A workshop manipulator's jib turns on a greased roller bearing inside an upright hub, and the hub's open top needs a lid that keeps dust out and grease in. The hub is 130 mm outside and 90 mm inside at its top face, which has 1 mm chamfers on both edges and four M6 threads, 15 mm deep, on a 108 mm circle. Grease is pumped in on the hub's axis through a standard M6 nipple with a 5 mm shank; nothing else loads the lid, and 20 are needed a year.

The lid only covers and carries a nipple, so a flat disc of S235, laser-cut, is enough. At 128 mm across it stays 1 mm inside the hub's edge all round and lies on a ring 18 mm wide outside the opening's chamfer.

The nipple sets the thickness. At 6 mm, the M6 thread in the centre is one diameter long and takes the whole 5 mm shank, so no boss has to be welded on. Four 6.6 mm clearance holes match the hub's threads. An M6 x 16 screw then reaches 10 mm into the hub.

The disc is tapped in the middle, tumbled to break the cut edges, and painted.

The part in FreeCAD (millimetres):

```python
"""Hub lid."""

import math
import FreeCAD as App
import Part
from FreeCAD import Vector

DOWN = Vector(0, 0, -1)


def polar(radius, angle):
    return radius * math.cos(math.radians(angle)), radius * math.sin(math.radians(angle))


def circle_of(pitch_circle, count, start=0):
    return [polar(pitch_circle / 2, start + k * 360 / count) for k in range(count)]


HUB_SCREWS = circle_of(108, 4, 45)
LID_D, LID_T = 128, 6
LID_HOLES = [(Vector(0, 0, LID_T), DOWN, 6, LID_T)]  # at, along, d, depth


lid = Part.makeCylinder(LID_D / 2, LID_T)
screws = [Part.makeCylinder(6.6 / 2, LID_T, Vector(x, y, 0)) for x, y in HUB_SCREWS]
bores = [Part.makeCylinder(d / 2, depth, at, along) for at, along, d, depth in LID_HOLES]
lid = lid.cut(screws + bores)

result = lid
Part.show(result)
```
